- Joins a prosthetic hand to the forearm socket and covers the end of the palm shell.
- Datum: the shell's end face on the wrist axis.
- Socket side: a ring of 50 mm bore, 20 mm deep, held by six 3.2 mm rivets, 60° apart, the first 4° from the hand's dowel toward the back of the hand, 12 mm from the ring's edge.
- Hand side: an aluminium base plate, 47.74 mm across and 8 mm thick, lies 2 to 10 mm inside the datum. Six M3 screws enter its rim radially at 6 mm, 60° apart; their 5.5 mm heads must seat on metal. A 2 mm dowel stands out of the rim at 6 mm, on the thumb side and midway between two screws, and sets the angle.
- Shell: 55 mm outside, about 50 mm bore.
- A cable and its housing pass through the middle.
- Load: 200 N pulling the hand off the arm. Sweat and rain.
- 1,000 a year.

Sweat gets to this joint, and the wall has to be thin to fit between base plate and shell, so I turn the cup from 304 stainless tube. The load is small for steel: 200 N over six rivets is 33 N each, or 33 / (3.2 × 0.95) = 11 MPa on the 0.95 mm wall.

The outside has three steps: a 49.85 mm spigot for the shell, a 55 mm flange that hides the shell's rim, and the 49.9 mm cylinder for the socket ring. The flange's edge is rounded at 1 mm. The cylinder has 0.1 mm of play in the ring's 50 mm bore; at 50 mm it would have none. A relief groove at the flange's root, 0.5 mm wide and 0.2 mm deep, lets the ring go home against the flange, and leaves 0.75 mm of wall. A 0.5 mm bevel there would stop the ring 0.45 mm short, and the rivet holes would miss by as much.

Inside, a 47.8 mm seat takes the base plate and ends in a 46.2 mm shoulder, so the plate finds its depth before any screw goes in. A 2.05 mm slot, open at the front, slides over the dowel and lines up the six 3.4 mm screw holes. The rivet holes are plain, at 3.3 mm: a 3.2 mm rivet needs that 0.1 mm to go in, and the ring covers the holes, so no head could lie in a countersink there. Both rings of holes are drilled in an indexing jig.

The part in CadQuery (millimetres):

```python
"""Wrist cup. Z runs along the wrist axis toward the forearm; the shell's end face, the brief's datum, lies at z = -2."""

import math
import cadquery as cq

LEAD_IN = 0.3
M3_CLEAR = 3.4
WRIST_D, SHELL_END = 55, -2
CUP_D, CUP_END, FLANGE_T, FLANGE_R = 49.9, 16, 1.5, 1
RELIEF_W, RELIEF_DEPTH = 0.5, 0.2  # groove at the flange's root, so that the socket ring seats on the flange
SPIGOT_D, CUP_BORE, SEAT_D, SHOULDER_D = 49.85, 48, 47.8, 46.2
BASE_X = -12
BASE_T = 8
KEY_SLOT = 2.05
KEY_END = -6.7
WRIST_SCREWS, SCREW_X, SCREW_START = 6, -8, 30
SOCKET_HOLE_D, SOCKET_HOLE_X, SOCKET_HOLE_START = 3.3, 11.5, 4


def radial(x, angle, radius):
    """A place on the wrist, its z pointing outward; the angle counts from the thumb side toward the back of the hand."""
    out = cq.Vector(math.cos(math.radians(angle)), -math.sin(math.radians(angle)), 0)
    return cq.Plane(origin=out * radius + cq.Vector(0, 0, x), xDir=(0, 0, 1), normal=out)


def wrist_angles(start):
    return [start + 360 / WRIST_SCREWS * k for k in range(WRIST_SCREWS)]


def turned(outside, bore):
    points = [(d / 2, z) for d, z in outside + bore[::-1]]
    return cq.Workplane("XZ").polyline(points).close().revolve(360, (0, 0), (0, 1))


def start(d, z, edge=LEAD_IN):
    return [(d - 2 * edge, z), (d, z + edge)]


def finish(d, z, edge=LEAD_IN):
    return [(d, z - edge), (d - 2 * edge, z)]


CUP_PROFILE = [*start(SPIGOT_D, BASE_X), (SPIGOT_D, SHELL_END), (WRIST_D, SHELL_END), (WRIST_D, SHELL_END + FLANGE_T),
               (CUP_D - 2 * RELIEF_DEPTH, SHELL_END + FLANGE_T), (CUP_D - 2 * RELIEF_DEPTH, SHELL_END + FLANGE_T + RELIEF_W),
               (CUP_D, SHELL_END + FLANGE_T + RELIEF_W), *finish(CUP_D, CUP_END)]
CUP_INSIDE = [(SEAT_D + 2 * LEAD_IN, BASE_X), (SEAT_D, BASE_X + LEAD_IN), (SEAT_D, BASE_X + BASE_T), (SHOULDER_D, BASE_X + BASE_T),
              (SHOULDER_D, BASE_X + BASE_T + 1), (CUP_BORE, SHELL_END), (CUP_BORE, CUP_END - LEAD_IN), (CUP_BORE + 2 * LEAD_IN, CUP_END)]


def wrist_holes(x, first, radius):
    """Radial places on a piece that is turned about the wrist axis."""
    return [radial(x, a, radius) for a in wrist_angles(first)]


cup = turned(CUP_PROFILE, CUP_INSIDE)
cup = cup.edges(cq.selectors.RadiusNthSelector(-1)).edges(">Z").fillet(FLANGE_R)
for place in wrist_holes(SCREW_X, SCREW_START, SPIGOT_D / 2):
    cup = cup.cut(cq.Workplane(place).circle(M3_CLEAR / 2).extrude(-3))
for place in wrist_holes(SOCKET_HOLE_X, SOCKET_HOLE_START, CUP_D / 2):  # for the 3.2 mm rivets of the forearm socket
    cup = cup.cut(cq.Workplane(place).circle(SOCKET_HOLE_D / 2).extrude(-3))
cup = cup.cut(
    cq.Workplane("XY", origin=(SEAT_D / 2, 0, KEY_END)).rect(4, KEY_SLOT).extrude(-BASE_T)
)

result = cup
```
